The last piece of a robot arm carries the tool and houses a small circuit board. 2,000 a year are needed. Datum: the wrist's output face, z = 0, with the tool at −z.

- Tool face: ISO 9409-1-50-4-M6 with a 63 mm spigot, no further than z −35.
- Wrist: its output is 72.44 mm in diameter and enters 6 mm deep. It is held by ten M3 on a 62 mm circle, 30° apart, with none at 0° and 180°. A 3 mm guide pin sits at 0° on that circle, and an M3 grease screw enters from the side at 180°, z 2.3.
- Board: 50 x 1.6 mm, three M2.5 screws at radius 21.5, at 35°, 155° and 275°; solder ends reach 2.5 mm below it, and plugs and wires need 12 mm above.
- An M8 x 0.75 connector looks out sideways at 0°.
- Load: 49 N, and 32 Nm from the wrist. Splash-proof.

Both ends are round pilots that must be true to each other, so this is a turned piece in 6061-T6, with its holes, floor reliefs and one flat milled.

The board decides the length. Its room is 53 mm wide and 14 mm deep. Below it the floor is relieved by another 3 mm for solder ends, which leaves three bosses for the screws. Six millimetres of metal remain between that floor and the tool face's 31.5 mm recess, and the tool face comes to z −29.

The tool's M6 threads are 8.5 mm deep and end inside the metal. The board's screw holes reach down to the same level and pass beside them with at least 1.3 mm between, so splashes can't enter the room through a bolt hole. That holds only if the M6 holes are made flat-ended, as drawn. Their 5 mm tap-drill holes are 10.5 mm deep, which leaves 1.5 mm under the relieved floor, and the point of an ordinary 118° drill is 1.5 mm long: it would come through at three of the four. So the drill's tip must stop short of 10.5 mm, and a 5 mm end mill finishes each hole to that depth before it is tapped.

The wall round the room is 11 mm thick. It holds the ten M3 threads, and below them 8 mm of thread for the connector, which seats on a milled flat.

The part in CadQuery (millimetres):

```python
"""Tool flange."""

import math
import cadquery as cq

TOOL_REACH = 82.3  # axis 5 to the tool face
PITCH = {2.5: 0.45, 3: 0.5, 4: 0.7, 5: 0.8, 6: 1, 8: 1.25, 10: 1.5, 12: 1.5}
CLEARANCE = {2.5: 2.7, 3: 3.4, 4: 4.5, 5: 5.5, 6: 6.6, 8: 8.5, 10: 10.5}
LEAD = 0.3  # lead-in chamfers
COLLAR = 0.5
SEAM_ANGLES = [side * a for side in (1, -1) for a in range(30, 180, 30)]  # five screws on each side of the guide pin
GUIDE_PIN_D = 3
GUIDE_PIN_IN = 3.5
GREASE_Z = 2.3
GREASE_THREAD = 6
GREASE_SEAT_D, GREASE_SEAT_SUNK = 6.5, 0.2  # flat seat of that screw's sealing washer

SMALL_D, SMALL_OUT, SMALL_BLEND, SMALL_NECK_D, SMALL_FLANGE_T = 75, 47.3, 7, 72.5, 6.5
SMALL_SCREW, SMALL_SEAM_R, SMALL_SEAM_THREAD = 3, 31, 6
SMALL_RECESS = SMALL_FLANGE_T - COLLAR
SMALL_FACE_Z = -SMALL_OUT - SMALL_RECESS

TOOL_L = TOOL_REACH + SMALL_FACE_Z
TOOL_SPIGOT_D, TOOL_SPIGOT_L, TOOL_RECESS_D, TOOL_RECESS_L, TOOL_BOLT_R, TOOL_THREAD_L, TOOL_PIN_D = 63, 6.5, 31.5, 6, 25, 8.5, 6
TOOL_LINE_Z, TOOL_LINE_W, TOOL_LINE_DEPTH = -2, 1, 0.2  # the fine line round the rim
TOOL_ROOM_D, TOOL_ROOM_L, TOOL_WELL_D, TOOL_WELL_L = 53, 14, 36, 3
TOOL_BOARD_THREAD = 5.5
TOOL_BOSS_R = 21.5
TOOL_BOSS_ANGLES = (35, 155, 275)
TOOL_RELIEF_W, TOOL_RELIEF_ARC = 8, 84  # the floor between the bosses
SOCKET_X = 34.5
SOCKET_Z = -10
SOCKET_FLAT_H = 14
SOCKET_TAIL = 8


def polar(r, angle):
    return r * math.cos(math.radians(angle)), r * math.sin(math.radians(angle))


def bolt_circle(r, count):
    """Evenly spaced places that straddle the x axis."""
    return [polar(r, (k + 0.5) * 360 / count) for k in range(count)]


def turned(points):
    """A round piece from its (radius, z) outline."""
    return cq.Workplane("XZ").polyline(points).close().revolve(360, (0, 0, 0), (0, 1, 0))


def curved_slot(plane, r, start, arc, width):
    """The outline of a round-ended slot along an arc."""
    end, middle = start + arc, start + arc / 2
    inner, outer = r - width / 2, r + width / 2

    def tip(angle, side):
        x, y = polar(r, angle)
        dx, dy = polar(width / 2, angle + side * 90)
        return x + dx, y + dy

    return (
        plane.moveTo(*polar(outer, start))
        .threePointArc(polar(outer, middle), polar(outer, end))
        .threePointArc(tip(end, 1), polar(inner, end))
        .threePointArc(polar(inner, middle), polar(inner, start))
        .threePointArc(tip(start, -1), polar(outer, start))
        .close()
    )


def drill_depth(d, thread):
    return thread + 2 * PITCH[d]


def tapped_holes(body, plane, places, d, thread):
    """Blind threads at the given places, with the tap drill's run-out below."""
    threads = cq.Workplane(plane).pushPoints(places).circle(d / 2).extrude(-thread)
    drills = cq.Workplane(plane).pushPoints(places).circle((d - PITCH[d]) / 2).extrude(-drill_depth(d, thread))
    return body.cut(threads).cut(drills)


PORT_RECESS = [(SMALL_NECK_D / 2 + LEAD, SMALL_RECESS), (SMALL_NECK_D / 2, SMALL_RECESS - LEAD), (SMALL_NECK_D / 2, 0)]
TOOL_OUTSIDE = [(TOOL_SPIGOT_D / 2 - 0.52, -TOOL_L), (TOOL_SPIGOT_D / 2 - 0.02, 0.5 - TOOL_L), (TOOL_SPIGOT_D / 2 - 0.02, TOOL_SPIGOT_L - TOOL_L),
                (SMALL_D / 2 - 0.8, TOOL_SPIGOT_L - TOOL_L), (SMALL_D / 2, TOOL_SPIGOT_L - TOOL_L + 0.8), (SMALL_D / 2, SMALL_RECESS)]
TOOL_LINE = [(SMALL_D / 2 + TOOL_LINE_DEPTH, TOOL_LINE_Z + TOOL_LINE_W), (SMALL_D / 2 - TOOL_LINE_DEPTH, TOOL_LINE_Z), (SMALL_D / 2 + TOOL_LINE_DEPTH, TOOL_LINE_Z - TOOL_LINE_W)]
TOOL_ROOM = [(TOOL_ROOM_D / 2, 0), (TOOL_ROOM_D / 2, -TOOL_ROOM_L), (TOOL_WELL_D / 2, -TOOL_ROOM_L), (TOOL_WELL_D / 2, -TOOL_ROOM_L - TOOL_WELL_L)]
TOOL_RECESS = [(TOOL_RECESS_D / 2 + 0.5, -TOOL_L), (TOOL_RECESS_D / 2, 0.5 - TOOL_L), (TOOL_RECESS_D / 2, TOOL_RECESS_L - TOOL_L)]
TOOL_BOLTS = bolt_circle(TOOL_BOLT_R, 4)
TOOL_BOARD_HOLES = [polar(TOOL_BOSS_R, a) for a in TOOL_BOSS_ANGLES]
TOOL_RELIEFS = [a + 60 - TOOL_RELIEF_ARC / 2 for a in TOOL_BOSS_ANGLES]

piece = turned([(0, TOOL_RECESS_L - TOOL_L), *TOOL_RECESS[::-1], *TOOL_OUTSIDE, *PORT_RECESS, *TOOL_ROOM, (0, TOOL_ROOM[-1][1])])
piece = piece.cut(turned(TOOL_LINE))

# ten threads, and the holes of guide pin and grease screw
seam = cq.Plane(origin=(0, 0, 0), xDir=(1, 0, 0), normal=(0, 0, 1))
piece = tapped_holes(piece, seam, [polar(SMALL_SEAM_R, a) for a in SEAM_ANGLES], SMALL_SCREW, SMALL_SEAM_THREAD)
piece = piece.cut(cq.Workplane(seam).center(SMALL_SEAM_R, 0).circle(GUIDE_PIN_D / 2 - 0.01).extrude(-GUIDE_PIN_IN))
grease_seat = (-SMALL_D / 2 + GREASE_SEAT_SUNK, 0, GREASE_Z)
piece = piece.cut(cq.Workplane("YZ", origin=grease_seat).circle(CLEARANCE[3] / 2).extrude(GREASE_THREAD / 2, both=True))
piece = piece.cut(cq.Workplane("YZ", origin=grease_seat).circle(GREASE_SEAT_D / 2).extrude(-SMALL_BLEND / 4))

room_floor = cq.Plane(origin=(0, 0, -TOOL_ROOM_L), xDir=(1, 0, 0), normal=(0, 0, 1))
piece = tapped_holes(piece, room_floor, TOOL_BOARD_HOLES, 2.5, TOOL_BOARD_THREAD)
for start in TOOL_RELIEFS:
    relief = curved_slot(cq.Workplane(room_floor), TOOL_BOSS_R, start, TOOL_RELIEF_ARC, TOOL_RELIEF_W)
    piece = piece.cut(relief.extrude(-TOOL_WELL_L))

tool_face = cq.Plane(origin=(0, 0, -TOOL_L), xDir=(1, 0, 0), normal=(0, 0, -1))
piece = tapped_holes(piece, tool_face, TOOL_BOLTS, 6, TOOL_THREAD_L)
piece = piece.cut(cq.Workplane(tool_face).center(TOOL_BOLT_R, 0).circle(TOOL_PIN_D / 2 + 0.01).extrude(-(TOOL_PIN_D + 0.5)))

socket = cq.Workplane("YZ", origin=(SOCKET_X, 0, SOCKET_Z))
piece = piece.cut(socket.rect(SMALL_D, SOCKET_FLAT_H).extrude(10))
piece = piece.cut(cq.Workplane("YZ", origin=(SOCKET_X, 0, SOCKET_Z)).circle(4).extrude(-(SOCKET_TAIL + 2)))

result = piece
```
